Three electric motors in a model submarine run under water, and each shaft needs a housing for its sealing ring. That makes three housings.

Measure from the motor's face, outward along the shaft. The shaft is 0.8 mm in diameter. A bush 2.2 mm across stands 0.5 mm out of the face. The ring is an O-ring of 0.74 mm bore and 1.02 mm cord, 50 Shore A. The housing sits on the motor's face and slides with the motor into a printed body, where its own seat is 4.3 mm across and 2.3 mm deep; both must be able to come out again. The propeller's hub starts at 2.6 mm.

The motor gives only 0.2 mN·m at 11,000 rpm, so the ring may take no more than a quarter of it. Depth is 0.5 m of fresh water.

The squeeze on the ring decides both leakage and drag, so its bore must run true to the shaft. No printed face is good enough for that. The gland is turned in brass, with bore, guide and face cut in one chucking.

A reamed 2.5 mm bore leaves (2.5 − 0.8)/2 = 0.85 mm for a 1.02 mm cord, a squeeze of 17%. I expect about 0.04 mN·m of drag, a fifth of the motor's torque; this needs a test. The bore is 1.8 mm deep, so 1.3 mm remains beyond the bush for the cord and grease.

The 0.5 mm end wall has a 0.85 mm hole. That close guide centres the gland on the shaft while it is bonded to the motor's face.

Outside it is 4 mm across, which leaves 0.15 mm of silicone all round, and its 2.3 mm length ends flush with the seat. A 0.2 mm chamfer leads the ring in.

The part in CadQuery (millimetres):

```python
"""Seal gland. A cup for the shaft's ring. It is bonded to the motor's face, at z = 0, while the shaft centres it"""

import cadquery as cq

LEAD_IN = 0.4  # chamfer on spigots
GLAND_D, GLAND_BORE, GLAND_DEPTH, GLAND_LEAD_IN = 4, 2.5, 1.8, 0.2  # the bore is reamed, H7
GLAND_HOLE = 0.85  # a close guide, which centres the gland on the shaft
TAIL_WALL = 2.3


def turned(points):
    """A round piece, from the (radius, z) corners of half its section."""
    return cq.Workplane("XZ").polyline(points).close().revolve(360, (0, 0), (0, 1))


outer_r, bore_r, hole_r = GLAND_D / 2, GLAND_BORE / 2, GLAND_HOLE / 2
gland = turned([(bore_r + GLAND_LEAD_IN, 0), (outer_r, 0), (outer_r, TAIL_WALL - LEAD_IN), (outer_r - LEAD_IN, TAIL_WALL), (hole_r, TAIL_WALL),
                (hole_r, GLAND_DEPTH), (bore_r, GLAND_DEPTH), (bore_r, GLAND_LEAD_IN)])

result = gland
```
